The roof of a small drone's camera pod also carries the video transmitter, which hangs beneath it.

Measured from the craft's centre, y rearward: the roof sits on four posts of 4 mm diameter, tapped M2, at (±8, −32) and (±9, 24). The transmitter is a 33.5 mm square block centred on the datum, with M1.6 threads on a 20 mm square. Some crews use one with a 25.5 mm square for M2 screws, so provide both. It weighs 15 g, and with the camera it turns up to 10 W into heat, much of it through fins on its top face.

A push on the pod's tail puts about 4.5 N of shear into the roof between the post rows. The roof comes off whenever a plug has to be reached. Air is up to 40 °C. Quantity: 300 a year. Mass up here is unwelcome.

Both transmitter patterns and the posts lie in one plane, so a plate routed from 1.5 mm phenolic laminate does the job.

The outline follows the holes. It widens to 16.4 mm from the centre round the 25.5 mm pattern, leaving about 2.5 mm outside those holes, and narrows to 14.2 mm between them. The transmitter's flanks stay uncovered.

A long central window opens the fins to the air, and smaller windows at nose and tail save mass. The weakest part is at the front, where the nose and side windows lie next to each other. The shear there gives about 20 MPa.

Post holes are 2.2 mm and transmitter holes 1.8 mm on the 20 mm square, plain clearance, so four screws release the roof with the transmitter attached. On the 25.5 mm square 1.8 mm would be 0.2 mm too small for the M2 screws to pass, so those four holes are 2.2 mm too. Inside corners go down to 0.8 mm, close to the least that a 1.5 mm cutter allows.

CAD program (CadQuery, mm):

```python
"""Top plate."""

import math
import cadquery as cq

QUARTERS = [(1, 1), (-1, 1), (-1, -1), (1, -1)]  # rear left, rear right, front right, front left
M2_CLEAR = 2.2
M16_CLEAR = 1.8
POD_T = 1.5
FRONT_POST, REAR_POST = (8, -32), (9, 24)
POD_EDGE = [(11.7, 26.7, 2), (12, 21, 6), (16.4, 14.2, 3), (16.4, 10.8, 3), (14.2, 7, 6), (14.2, -7, 6), (16.4, -10.8, 3),
            (16.4, -13.8, 3), (14, -17.5, 6), (11.5, -35, 3)]
TOP_WINDOW = [(2.2, 21.8, 1.9), (5.2, 9, 40), (7.9, -11.5, 2.2)]
NOSE_WINDOW = [(4.6, -18, 1.5), (4.1, -26, 8), (1.9, -30.2, 2.2)]
CHEEK_WINDOW = [(11.7, -15.6, 0.9), (6.7, -19, 1.2), (8.2, -22, 2), (8.1, -26.5, 0.8), (10, -26.5, 0.8)]
TAIL_SLOT = (8.2, 19.4, 1.4), (9.2, 14.2, 1.5)
VTX_SQUARES = 20, 25.5  # transmitter patterns, M1.6 and M2


def flipped(corners, sx, sy):
    return [(sx * x, sy * y, *rest) for x, y, *rest in corners]


def both_sides(corners):
    return corners + flipped(corners, -1, 1)[::-1]


def outline(corners):
    """A closed wire of straight lines and corner arcs."""
    ends = []
    for k, (x, y, r) in enumerate(corners):
        p = cq.Vector(x, y)
        a, b = ((cq.Vector(*corners[j][:2]) - p).normalized() for j in (k - 1, (k + 1) % len(corners)))
        half = math.acos(a.dot(b)) / 2
        ends.append((p + a * (r / math.tan(half)), p + (a + b).normalized() * (r / math.sin(half) - r), p + b * (r / math.tan(half))))
    first, middle, end = ends[0]
    wire = cq.Workplane("XY").moveTo(first.x, first.y).threePointArc(middle, end)
    for start, middle, end in ends[1:]:
        wire = wire.lineTo(start.x, start.y).threePointArc(middle, end)
    return wire.close()


def taper_slot(a, b):
    """A slot between two round ends (x, y, radius)."""
    p, q = cq.Vector(*a[:2]), cq.Vector(*b[:2])
    way = (q - p).normalized()
    heading = math.atan2(way.y, way.x)
    angle = math.acos((a[2] - b[2]) / (q - p).Length)
    left, right = (cq.Vector(math.cos(t), math.sin(t)) for t in (heading + angle, heading - angle))
    start, far = p + left * a[2], q + right * b[2]
    return (
        cq.Workplane("XY")
        .moveTo(start.x, start.y)
        .threePointArc(p - way * a[2], p + right * a[2])
        .lineTo(far.x, far.y)
        .threePointArc(q + way * b[2], q + left * b[2])
        .close()
    )


def square(side):
    return [(sx * side / 2, sy * side / 2) for sx, sy in QUARTERS]


POSTS = both_sides([FRONT_POST, REAR_POST])

plate = outline(both_sides(POD_EDGE)).extrude(POD_T)
for window in TOP_WINDOW, NOSE_WINDOW:
    plate = plate.cut(outline(both_sides(window)).extrude(POD_T))
for sx in (1, -1):
    plate = plate.cut(outline(flipped(CHEEK_WINDOW, sx, 1)).extrude(POD_T))
    plate = plate.cut(taper_slot(*flipped(TAIL_SLOT, sx, 1)).extrude(POD_T))

plate = (
    plate.faces(">Z").workplane(origin=(0, 0, 0))
    .pushPoints(POSTS + square(VTX_SQUARES[1]))
    .hole(M2_CLEAR)
)
plate = (
    plate.faces(">Z").workplane(origin=(0, 0, 0))
    .pushPoints(square(VTX_SQUARES[0]))
    .hole(M16_CLEAR)
)

result = plate
```
